A toothed belt runs up the side of a robot's upper arm, from a motor near the shoulder to the elbow. It needs a cover that can be taken off to tension or change it.

Datums are the shoulder's hinge axis, for heights, and the arm's middle plane.

- The casting's rim lies 60 mm from the middle plane. At its lower end, 45 mm up, the casting steps out to 71 mm.
- Seen from the side, the rim's outer edge has a 74.7 mm radius round the hinge axis and a 54.7 mm radius round the elbow's axis, 270 mm up. On each side a hollow arc and straight tangents join the two: 41.3 mm radius, centred 80 mm up and 88 mm out. The rim is 4.7 mm wide.
- The pulleys are centred 66 and 270 mm up and reach 67 mm from the middle plane.
- M3 threads, 6.5 mm deep: 104 mm up, 40 to each side; 178 up, 43 to each side; 317 up, in the middle.
- Up to 85 mm high, the arm turns past a shoulder cheek 73 mm from the middle plane. With the arm leaned fully back, the cheek's rounded rear corner also lies beside it: 60 mm radius, centred 142 mm up and 66 mm to the arm's rear. Elsewhere the side is free.
- Indoors, IP40; 40 a year.

At the lower end only 6 mm lie between the pulley's face and the shoulder's cheek. The cover's flat side stands at 71 mm with a 2 mm wall, which leaves 2 mm of air on each side of it.

The lower end is open and stops 0.5 mm above the casting's step. The cover can thus slide down between arm and cheek, and the step closes the opening. Higher up, a dome round the elbow rises to 92 mm. Its lower end narrows to a 33 mm radius, centred 212 mm up, so that it clears the cheek's rear corner.

Five M3 screws hold it, in sunk wells with seats 3 mm above the rim, so 8 mm screws take 5 mm of thread.

It is sintered from PA12 powder, smoothed and painted. For 40 a year that avoids a mould, and the thin wall, dome and wells still come in one piece.

CAD program (CadQuery, mm):

```python
"""Arm belt cover."""

from math import acos, atan2, cos, degrees, hypot, radians, sin, tan
import cadquery as cq

CLEAR = {3: 3.4, 4: 4.5, 5: 5.5, 6: 6.6, 8: 9, 10: 11}  # ISO 273, medium
DRAFT = 1.2
COVER_WALL = 2


def polar(radius, angle, centre=(0, 0)):
    return centre[0] + radius * cos(radians(angle)), centre[1] + radius * sin(radians(angle))


UPPER_ARM = 270
CENTRE = (0, 0)
J3 = (0, UPPER_ARM)
BARREL_R = 76
ARM_SIDE = 71
ARM_RIM = 60
ARM_PROFILE = [(*CENTRE, BARREL_R), (88, 80, -40), (*J3, 56), (-88, 80, -40)]
ARM_DOME, ARM_DOME_SIZE, ARM_COVER_R = [(0, 212, 33), (*J3, 51)], (32, 22), 9
ARM_STEP = {1: 45, -1: 54}
ARM_COVER_SCREWS = [(-40, 104), (40, 104), (-43, 178), (43, 178), (0, 317)]


def side_view(discs, x=0, inset=0):
    """An outline of arcs and their common tangents, anticlockwise round discs (u, v, r); a negative r is a hollow curve."""
    discs = [(u, v, r - inset) for u, v, r in discs]
    normals = [degrees(atan2(b[1] - a[1], b[0] - a[0]) - acos((a[2] - b[2]) / hypot(b[0] - a[0], b[1] - a[1])))
               for a, b in zip(discs, discs[1:] + discs[:1])]
    outline = cq.Workplane("YZ", origin=(x, 0, 0))
    for k, (u, v, r) in enumerate(discs):
        enter, leave = normals[k - 1], normals[k]
        turn = (leave - enter) % 360 if r > 0 else -((enter - leave) % 360)
        start, middle, end = (polar(r, enter + turn * t, (u, v)) for t in (0, 0.5, 1))
        outline = outline.lineTo(*start) if k else outline.moveTo(*start)
        outline = outline.threePointArc(middle, end)
    return outline.close()


def drafted(length):
    return length * tan(radians(DRAFT))


def rods(x, length, d, points):
    return cq.Workplane("YZ", origin=(x, 0, 0)).pushPoints(points).circle(d / 2).extrude(length)


def dome(discs, x, size, wall=0):
    """A crowned cap on the plane at x, whose edge is a quarter ellipse; with wall, the room inside it."""
    height, edge = size
    sections = [
        side_view(discs, x + (height - wall) * sin(radians(a)), wall + (edge - wall) * (1 - cos(radians(a)))).val()
        for a in (5, 25, 45, 65, 85)
    ]
    return cq.Workplane(obj=cq.Solid.makeLoft(sections))


def screw_wells(body, level, points, size, seat, skin):
    """Bosses inside a cover, each with a sunk seat for its screw's head."""
    well = 1.5 * size + 2
    return (
        body.union(rods(level, 70, well + 3, points).intersect(skin))
        .cut(rods(level + seat, 70 - seat, well, points))
        .cut(rods(level - 1, 71, CLEAR[size], points))
    )


def arm_cover_body(wall=0):
    return (
        side_view(ARM_PROFILE, ARM_RIM, drafted(ARM_RIM) + wall)
        .extrude(ARM_SIDE - wall - ARM_RIM)
        .faces(">X").edges().fillet(ARM_COVER_R - wall)
        .union(dome(ARM_DOME, ARM_RIM, ARM_DOME_SIZE, wall))
    )


step = ARM_STEP[1]

cover = arm_cover_body().cut(arm_cover_body(COVER_WALL))
cover = cover.cut(
    cq.Workplane("XY", origin=(0, 0, step + 0.5 - 400)).box(1200, 1200, 400, centered=(True, True, False))
)
cover = screw_wells(cover, ARM_RIM, ARM_COVER_SCREWS, 3, 3, arm_cover_body(1))

result = cover
```
